This half-housing holds the driven axle of a toy crawler; a lid closes it. Datum: axle middle, 30 above the floor; x back, y along the axle, z up, mm.

- Shaft: 3 mm on the y axis; a wheel hub starts at y -39.7.
- Gear on the shaft: 23.1 across, y -8.6 to -5.1.
- Motor: axis x 17.8, z 1.5; front face y -3, boss 6.15 x 1.7, can 20.1; shaft to y -13, with a pinion 5.25 across, y -12.4 to -9.4, that drives the compound gear.
- Compound gear: 17.1 across from y -12.1, on a 2 mm pin at x 11.7, z -6.7 that starts at y -14.4.
- Lid: meets at y 5.5; 2.2 holes at (x, z) -9.2, 12.6; 24.3, -12.7; 2.9, -14.1. It carries the far ends of shaft, gear pin and motor.
- Suspension arm: hub bore 8.7 along x at z 1, from x -14.8 forward, 12 long; twists 10 degrees each way.
- Strut eye: 2.6 wide, bore 3.76, at x -9.6, y -20.5, z 3.5.
- Load: 30 N along x on a wheel at y ±51.
- Keep 10 above the floor. Grit about. 100,000 a year.

The arm's stub decides this part. A wheel that hits a wall bends it with 30 x 51 = 1,530 N mm. At 8.5 mm thick, with a 2.4 mm screw hole, its root sees 26 MPa. Moulded ABS bears that, but the wall behind must spread it, so the front wall is 2.3 mm and the others 1.5.

The case draws along the axle, and one slide forms the stub. The gears' near seats and the motor cradle thus stand in one half, which keeps the gear centres true. The cradle, bored 6.29 mm, takes the motor's boss and is cut open towards the compound gear. A short post holds one end of the gear pin, and the lid the other.

A tapered tube with four fins carries the shaft out to y -39.5, where the last 3 mm form a greased 3.1 mm bearing. One fin runs into a web under the strut's peg. The lowest wall lies at z -17.3, 12.7 mm above the floor. Two of the lid's screws go into ears outside the wall, the third into a boss inside.

CAD program (CadQuery, mm):

```python
"""Rear case."""

import math
import cadquery as cq

WALL = 1.5
DRAFT, FINE_DRAFT = 1, 0.6  # outer walls; ribs, bores and pockets
LEAD_IN = 0.3
PILOT = 1.6
BOSS_D = 4.2
FRONT_BOSS = (6.15, 1.7)
MODULE = 0.5
PINION_TEETH, CLUSTER_TEETH = 8, 9
DRIVE_TEETH = 33
AXLE_TEETH = 45
GEAR_PIN_D = 2
JOURNAL_D = 3.1
TUBE_END = 39.5
POD_TOP = 13.7
POD = [(-13.7, -4.4), (-8.7, -11.2), (2.8, -17.3), (16, -17.3), (29.7, -6), (29.7, 6.5), (20, POD_TOP), (-5.7, POD_TOP), (-13.7, 5.7)]
POD_NOSE = 0.8  # so much thicker is the front wall, which spreads the twist stub's load
POD_OUTSIDE = [(x - POD_NOSE if x == POD[0][0] else x, z) for x, z in POD]
POD_SEAM, POD_DEPTH, POD_RIBS, POD_FRONT_RIBS = 5.5, 21, (-1, 2, 5), (-12, -9.5, -7)
POD_RECESS, POD_DIMPLE = [(-10.4, -3.4), (-7.6, 0.4), (-4.8, -3.4)], (-6.8, -7.6)
POD_EARS, POD_BOSS = [(-9.2, 12.6), (24.3, -12.7)], (2.9, -14.1)  # the lid's screws: two outside the wall and one inside it
POD_SCREWS = [*POD_EARS, POD_BOSS]
DRIVE_MOTOR, DRIVE_MOTOR_Y = (17.8, 1.5), -3
DRIVE_WHEEL_Y = -12.1
DRIVE_PIN_Y = -14.4
TIE_X = 9.6
TWIST_X, TWIST_Z, TWIST_D, TWIST_L, TWIST_PILOT = {-1: 21.6, 1: 14.7}, 1, 8.5, 12.2, 2.4  # from the axle's middle
STRUT_Y = 20.5
FOOT_X, FOOT_Z = TIE_X, 3.5  # the lower eye, inward and up from the axle's middle
EYE_PEG_D = 3.6
EYE_GAP = 3.6
EYE_SHOULDER_D = 4.8


def sin(degrees):
    return math.sin(math.radians(degrees))


def cos(degrees):
    return math.cos(math.radians(degrees))


def tan(degrees):
    return math.tan(math.radians(degrees))


def polar(r, degrees):
    return r * cos(degrees), r * sin(degrees)


def bearing(a, b):
    return math.degrees(math.atan2(b[1] - a[1], b[0] - a[0]))


def centres(teeth, other):
    return MODULE * (teeth + other) / 2


_a, _b, _c = centres(CLUSTER_TEETH, AXLE_TEETH), math.hypot(*DRIVE_MOTOR), centres(PINION_TEETH, DRIVE_TEETH)
DRIVE_CLUSTER = polar(_a, bearing((0, 0), DRIVE_MOTOR) - math.degrees(math.acos((_a**2 + _b**2 - _c**2) / (2 * _a * _b))))
X = cq.Vector(1, 0, 0)
Y = cq.Vector(0, 1, 0)


def side(y):
    """A plane for (x, z); it faces left."""
    return cq.Plane((0, y, 0), (1, 0, 0), (0, -1, 0))


def across(x):
    """A plane for (y, z); it faces back."""
    return cq.Plane((x, 0, 0), (0, 1, 0), (1, 0, 0))


def oblong(x0, x1, y0, y1):
    return [(x0, y0), (x1, y0), (x1, y1), (x0, y1)]


def around(x, y, long, wide):
    return oblong(x - long / 2, x + long / 2, y - wide / 2, y + wide / 2)


def inset(points, by):
    """The polygon with each edge moved in."""
    turn = math.copysign(1, sum(a[0] * b[1] - b[0] * a[1] for a, b in zip(points, points[1:] + points[:1])))
    moved = []
    for before, point, after in zip(points[-1:] + points, points, points[1:] + points[:1]):
        m, n = (cq.Vector(*polar(turn, bearing(a, b) + 90)) for a, b in ((before, point), (point, after)))
        moved.append((cq.Vector(*point) + (m + n) * (by / (1 + m.dot(n)))).toTuple()[:2])
    return moved


def outline(points, plane, radius=0, offset=0):
    wire = cq.Wire.makePolygon([plane.toWorldCoords((x, y, offset)) for x, y in points], close=True)
    if radius:
        face = cq.Face.makeFromWires(wire)
        wire = face.fillet2D(radius, face.Vertices()).outerWire()
    return wire


def loft(start, end):
    return cq.Workplane(obj=cq.Solid.makeLoft([start, end], True))


def prism(points, plane, depth, draft=0, radius=0):
    """Extrudes a polygon; with draft it narrows as it leaves its plane, either way."""
    base = outline(points, plane, radius)
    if not draft:
        return cq.Workplane(obj=cq.Solid.extrudeLinear(base, [], plane.zDir * depth))
    return loft(base, outline(inset(points, abs(depth) * tan(draft)), plane, radius, depth))


def post(at, way, d, length, draft=0):
    """A round boss, peg or hole from a point; with draft it narrows along its way."""
    if draft:
        solid = cq.Solid.makeCone(d / 2, d / 2 - length * tan(draft), length, cq.Vector(at), way)
    else:
        solid = cq.Solid.makeCylinder(d / 2, length, cq.Vector(at), way)
    return cq.Workplane(obj=solid)


def peg(at, way, d, length, draft=0):
    """A post that enters a hole: its end has a lead-in."""
    end = cq.Vector(at) + way * (length - LEAD_IN)
    return post(at, way, d, length - LEAD_IN, draft).union(
        post(end, way, d - 2 * (length - LEAD_IN) * tan(draft), LEAD_IN, 30)
    )


def pilot(at, way, depth, d=PILOT):
    """The cored hole for a tapping screw."""
    return post(at, way, d, depth, FINE_DRAFT)


def eye_peg(x, z, s, start):
    """The shouldered peg for a strut's eye, from y = s * start."""
    shoulder = STRUT_Y - EYE_GAP / 2
    return post(
        (x, s * start, z), Y * s, EYE_SHOULDER_D + 2 * (shoulder - start) * tan(DRAFT), shoulder - start, DRAFT
    ).union(peg((x, s * shoulder, z), Y * s, EYE_PEG_D, EYE_GAP, FINE_DRAFT))


def at_motor(y):
    """A plane across the drive motor, which turns one flat to the cluster gear's pin."""
    turn = bearing(DRIVE_CLUSTER, DRIVE_MOTOR) - 90
    return cq.Plane((DRIVE_MOTOR[0], y, DRIVE_MOTOR[1]), (cos(turn), 0, sin(turn)), (0, -1, 0))


def axle_tube(s, start):
    """One side's tube with its four fins, one of which points at the strut's peg; its bore narrows to the journal."""
    length, lean = TUBE_END - start, bearing((-FOOT_X, FOOT_Z), (0, 0))
    flat = lambda y: cq.Plane((0, s * y, 0), (cos(lean), 0, sin(lean)), (0, -1, 0))
    return (
        post((0, s * start, 0), Y * s, 6 + 2 * length * tan(FINE_DRAFT), length, FINE_DRAFT)
        .union(loft(
            outline(oblong(-0.85, 0.85, -10.5, 9), side(s * start)),
            outline(oblong(-0.5, 0.5, -4, 4), side(s * (TUBE_END - 3))),
        ))
        .union(loft(
            outline(oblong(-4 - length / 10, 4 + length / 7, -0.85, 0.85), flat(start)),
            outline(oblong(-4, 4, -0.5, 0.5), flat(TUBE_END - 3)),
        ))
        .union(prism(oblong(-math.hypot(FOOT_X, FOOT_Z), -2, -0.7, 0.7), flat(start), s * (start - STRUT_Y + 3), FINE_DRAFT))  # web to the peg
    )


def axle_bore(s, start):
    length = TUBE_END - 3 - start
    return post((0, s * start, 0), Y * s, 3.3 + 2 * length * tan(FINE_DRAFT), length, FINE_DRAFT).union(
        post((0, s * TUBE_END, 0), Y * -s, JOURNAL_D, 3)
    )


def make_rear_case():
    back = POD_SEAM - POD_DEPTH
    cx, cz = DRIVE_CLUSTER
    case = prism(POD_OUTSIDE, side(POD_SEAM), POD_DEPTH, DRAFT, 3)
    for x in POD_RIBS:
        case = case.union(prism(oblong(x - 0.7, x + 0.7, POD_TOP - 1, POD_TOP + 0.5), side(POD_SEAM), POD_DEPTH - 1, FINE_DRAFT))
    for y in POD_FRONT_RIBS:
        case = case.union(prism(around(y, -0.5, 1, 5), across(POD_OUTSIDE[0][0] + 0.7), -1.1))
    for x, z in POD_EARS:
        case = case.union(post((x, POD_SEAM, z), Y * -1, BOSS_D + 0.4, 6, DRAFT))
    case = (
        case.cut(prism(POD_RECESS, side(back), -0.4, radius=0.6))
        .cut(post((POD_DIMPLE[0], back, POD_DIMPLE[1]), Y, 3.4, 0.4))
        .union(post((POD[0][0] + 1, 0, TWIST_Z), X * -1, TWIST_D + 1.5, TWIST_X[1] + POD[0][0] + 1, DRAFT))  # snout
        .union(peg((-TWIST_X[1], 0, TWIST_Z), X * -1, TWIST_D, TWIST_L, FINE_DRAFT))
        .union(axle_tube(-1, -back))
    )

    # the room for gears and motor
    room = prism(inset(POD, WALL), side(POD_SEAM), POD_DEPTH - WALL, DRAFT, 1.5).cut(
        post((POD_BOSS[0], POD_SEAM, POD_BOSS[1]), Y * -1, BOSS_D - 0.2, POD_DEPTH, -FINE_DRAFT)
    )
    case = (
        case.cut(room)
        .union(post((cx, back + WALL, cz), Y, BOSS_D, DRIVE_WHEEL_Y - 0.7 - back - WALL))
        .cut(post((cx, DRIVE_PIN_Y - 0.1, cz), Y, GEAR_PIN_D + 0.02, 3))
    )

    # cradle round the motor's front boss: it sets the pinion's mesh, and is open to the cluster gear
    top, deep = at_motor(DRIVE_MOTOR_Y - 0.1), DRIVE_MOTOR_Y - 0.1 - back - WALL
    cradle = (
        post(top.origin, Y * -1, FRONT_BOSS[0] + 2.7, deep, -FINE_DRAFT)
        .cut(post(top.origin, Y * -1, FRONT_BOSS[0] + 0.14, deep, FINE_DRAFT))
        .cut(prism(oblong(-6, 6, -6, -1.45), top, deep, FINE_DRAFT))
    )
    case = (
        case.union(cradle)
        .cut(axle_bore(-1, -back - WALL))
        .union(eye_peg(-FOOT_X, FOOT_Z, -1, -back))
        .cut(pilot((-FOOT_X, -(STRUT_Y + EYE_GAP / 2), FOOT_Z), Y, 6.6))
    )
    for x, z in POD_SCREWS:
        case = case.cut(pilot((x, POD_SEAM, z), Y * -1, 5.1))
    return case.cut(pilot((-TWIST_X[1] - TWIST_L, 0, TWIST_Z), X, TWIST_L + 0.8, TWIST_PILOT))


result = make_rear_case()
```
